- Clamps a cart's wheel hub to the end of its axle.
- Datum: the hub's outer face, on the axle's centre line.
- The hub's web is 5 thick with a 20 hole; right behind it is the axle's end, with an M8 thread. The clamping force must go through the web.
- Room: nothing may stand out more than 9, the side of the cart. A skirt that moves up and down has its inner face at 4.2, and its lower edge comes down to 19 above the centre line.
- Damp cold store; removed for wheel changes.
- 800 a year.

Two limits shape this washer. The skirt comes down to 19 mm above the centre line, so a diameter of 34 mm passes 2 mm below it. And a cap screw's head on a 4 mm washer would stand out 12 mm, past the cart's side, so the screw is countersunk and ends flush.

An M8 countersink is 4.5 mm deep, more than the 4 mm rim. A spigot behind the rim, 19.8 mm across, gives it the depth and also centres the washer in the web's hole. The spigot is 3 mm long and ends 2 mm before the axle, so the washer always bears on the web, on a ring almost 7 mm wide.

It is turned from S235 bar and painted.

CAD program (CadQuery, mm):

```python
"""End washer."""

import cadquery as cq

CLEARANCE_HOLE = {3: 3.4, 4: 4.5, 5: 5.5, 6: 6.6, 8: 9, 10: 11, 12: 12.5, 14: 15}
LEAD_IN = 0.5
WEB_HOLE = 20
END_WASHER = (34, 4)
END_SCREW_SINK = 18
END_SPIGOT = (WEB_HOLE - 0.2, 3)  # it centres the washer and stops short of the axle

washer = (
    cq.Workplane("XY")
    .circle(END_WASHER[0] / 2)
    .extrude(END_WASHER[1])
    .faces("<Z")
    .workplane()
    .circle(END_SPIGOT[0] / 2)
    .extrude(END_SPIGOT[1])
    .faces("<Z or >Z")
    .edges()
    .chamfer(LEAD_IN)
    .faces(">Z")
    .workplane()
    .cskHole(CLEARANCE_HOLE[8], END_SCREW_SINK, 90)
)

result = washer
```
